This is the fixed part of an air-driven slide on a machine tool; we need 300 a year. It bolts to an upright machine face of 400 x 200 mm with eight M8 screws, placed where you like, and must shift ±5 mm along the slide when set up.

Datum: centre of the front face, x along the slide, y up.
- Two rails, 350 long and 23 wide, centred on y = ±54, with feet 2 mm behind the front face. Each has six M6 screws at 60 pitch, centred on x = 0, reaching 12 mm past its foot.
- Guide blocks, 48 wide, run along the rails over x = ±142, with their undersides 3.5 mm in front of the face.
- A rod anchor stands on the face at x = -82, held by two M6 screws at y = ±16, 12 mm deep. It takes 804 N along x, 25 mm in front of the face.

Expect dust and coolant mist.

The plate must hold two rails parallel and let the blocks pass over its own fixing screws.

It is milled from 6061 plate, 350 x 180 x 20 mm, and anodised. No dedicated tool is needed at 300 a year. The rails lie in two beds 23.1 wide and 2 deep, cut in one set-up so that their walls are parallel. Each rail has 0.1 mm of play in its bed, so left loose the two could lie 0.2 mm out of parallel, and the guides bear only a few hundredths. The fitter must press both rails against the lower walls of their beds while tightening the screws; then the machining aligns them. Below the beds 18 mm remains, enough for the 12 mm of screw.

The eight machine screws sit in slots 9 mm wide. Their recesses are 16.5 wide and 7 deep. A low-head M8 with its washer is about 6.6 high, so it stays below the face and the blocks clear it. Slot centres run 11.5 mm, which with the washers' play gives ±6 mm of adjustment. The rail and anchor threads go right through, for easy tapping. The corners are chamfered 6 mm.

The model, in CadQuery:

```python
"""Base plate."""

import cadquery as cq

M6 = 6
CARRIAGE_X = 24
CARRIAGE_W = 170
BRACKET_T = 16
STROKE = 200
BASE_L = 350
BASE_H = 180
BASE_T = 20
BASE_CORNER = 6
SLOT_XS, SLOT_ROWS, SLOT_TRAVEL, SLOT_W, SLOT_RECESS, SLOT_RECESS_DEEP = (-122, -49, 49, 122), 152, 11.5, 9, 16.5, 7
RAIL_SPAN = 108
RAIL_W = 23
RAIL_PITCH = 60
RAIL_SCREWS = 6
RAIL_LET = 2
RAIL_PLAY = 0.1
LUG_T = 20
LUG_SCREW_PITCH = 32
ROD_OUT = 26
ROD_THREAD_L = 22
JOINT_L = 30
JOINT_SOCKET = 10
JAM_NUT_H = 5
BASE_X = CARRIAGE_X + STROKE / 2
BRACKET_X = CARRIAGE_X + CARRIAGE_W / 2
CYL_X = BRACKET_X + BRACKET_T
JOINT_X = CYL_X - ROD_OUT - ROD_THREAD_L + JOINT_SOCKET
LUG_X = JOINT_X - JOINT_L - JAM_NUT_H - LUG_T / 2


def row(pitch, count=2):
    return [pitch * (k - (count - 1) / 2) for k in range(count)]


SLOTS = [(x, y) for y in row(SLOT_ROWS) for x in SLOT_XS]
RAIL_HOLES = [(x, y) for y in row(RAIL_SPAN) for x in row(RAIL_PITCH, RAIL_SCREWS)]
LUG_HOLES = [(0, y) for y in row(LUG_SCREW_PITCH)]
BASE_LUG_HOLES = [(LUG_X - BASE_X, y) for _, y in LUG_HOLES]


base = (
    cq.Workplane("XY")
    .rect(BASE_L, BASE_H)
    .extrude(-BASE_T)
    .edges("|Z")
    .chamfer(BASE_CORNER)
    .faces(">Z")
    .workplane(origin=(0, 0, 0))
    .pushPoints([(0, y) for y in row(RAIL_SPAN)])  # beds for the two rails
    .rect(BASE_L, RAIL_W + RAIL_PLAY)
    .cutBlind(-RAIL_LET)
)
for width, depth in ((SLOT_W, BASE_T), (SLOT_RECESS, SLOT_RECESS_DEEP)):  # for low-head M8 (DIN 7984) on 16 washers
    base = base.pushPoints(SLOTS).slot2D(SLOT_TRAVEL + width, width).cutBlind(-depth)
base = base.pushPoints(RAIL_HOLES + BASE_LUG_HOLES).hole(M6)

result = base
```
